- Carries the hand-turned steel spindle of a valve, sideways and along its axis. One sits at each end of the housing bore: 800 a year.
- Datum: the drive tube's end face. The housing bore is 15 mm across and 10 mm long from there inward, and opens into a 38 mm bore.
- The spindle's journal is 11.9 mm. Its 16 mm collar has its thrust face 11.5 mm inside the datum. A 12.5 x 17.5 mm wave washer bears 1.5 mm outside it, with 40 N.
- Forcing the valve shut presses the collar outward with 2.7 kN.
- Someone may lean on the handle with 200 N, 60 mm outside the datum.
- The handle's own weight must not turn the spindle, so some friction is welcome.
- Slow hand turning, about 1,000 cycles a year. This is the air side, at up to 100 °C, and grease is allowed.

The spindle turns slowly under high load, both along and across its axis. A flanged plain bush takes both in little length, and its friction helps to hold the handle still. Greased phosphor bronze suits the steel journal. The bush is turned, with bore, seat and flange in one chucking; the thrust face is then turned true.

The 12 mm bore gives the journal 0.1 mm of play; pressing the bush in closes the bore by about 0.04 mm and leaves about 0.06 mm. The body is 15.05 mm, a press fit, and 4.8 mm long. Two of them leave 0.4 mm between their ends in the 10 mm housing, so both flanges seat and one part serves both ends.

The flange is 18 mm across, wider than collar and washer, and 1.5 mm thick. The collar bears on the ring between 12 and 16 mm, 88 mm², so 2.7 kN gives 31 MPa.

The bushes' middles are 6.7 mm apart. The lean puts about 200 x 68.4/6.7 = 2040 N on the outer one, or 27 MPa over 12 x 6.3 mm.

The model, in FreeCAD:

```python
"""Spindle bush. Radial and thrust bearing in one, greased. Its friction nearly halves the thrust with which a hand can force the valve shut.

z = 0 is the flange's thrust face, and the body points up. In place, that face lies 11.5 inside the drive tube's end
on the inner bush, and 1.5 outside it on the outer one.
"""

import FreeCAD as App
import Part
from FreeCAD import Vector

EDGE = 0.3  # broken edges
PRESS = 0.025
JOURNAL_D = 12
HOUSING_D = 15
THRUST_D = 18
THRUST_T = 1.5
SPINDLE_BUSH = [0, (THRUST_D, THRUST_T), (HOUSING_D + 2 * PRESS, 6.3)]


def outline(steps, edge=0):
    """The corners of a stepped round, its two ends chamfered by edge."""
    heights = [steps[0]] + [z for _, z in steps[1:]]
    points = [p for (d, z), below in zip(steps[1:], heights) for p in ((d, below), (d, z))]
    if edge:
        (d0, z0), (d1, z1) = points[0], points[-1]
        points = [(d0 - 2 * edge, z0), (d0, z0 + edge), *points[1:-1], (d1, z1 - edge), (d1 - 2 * edge, z1)]
    return points


def revolved(points):
    corners = [Vector(d / 2, 0, z) for d, z in points]
    profile = Part.Face(Part.makePolygon(corners + corners[:1]))
    return profile.revolve(Vector(0, 0, 0), Vector(0, 0, 1), 360)


def stepped(steps, edge=0):
    return revolved([(0, steps[0]), *outline(steps, edge), (0, steps[-1][1])])


bush = stepped(SPINDLE_BUSH, EDGE)
hole = Part.makeCylinder(JOURNAL_D / 2, SPINDLE_BUSH[-1][1] + 2, Vector(0, 0, -1))

result = bush.cut(hole)
Part.show(result)
```
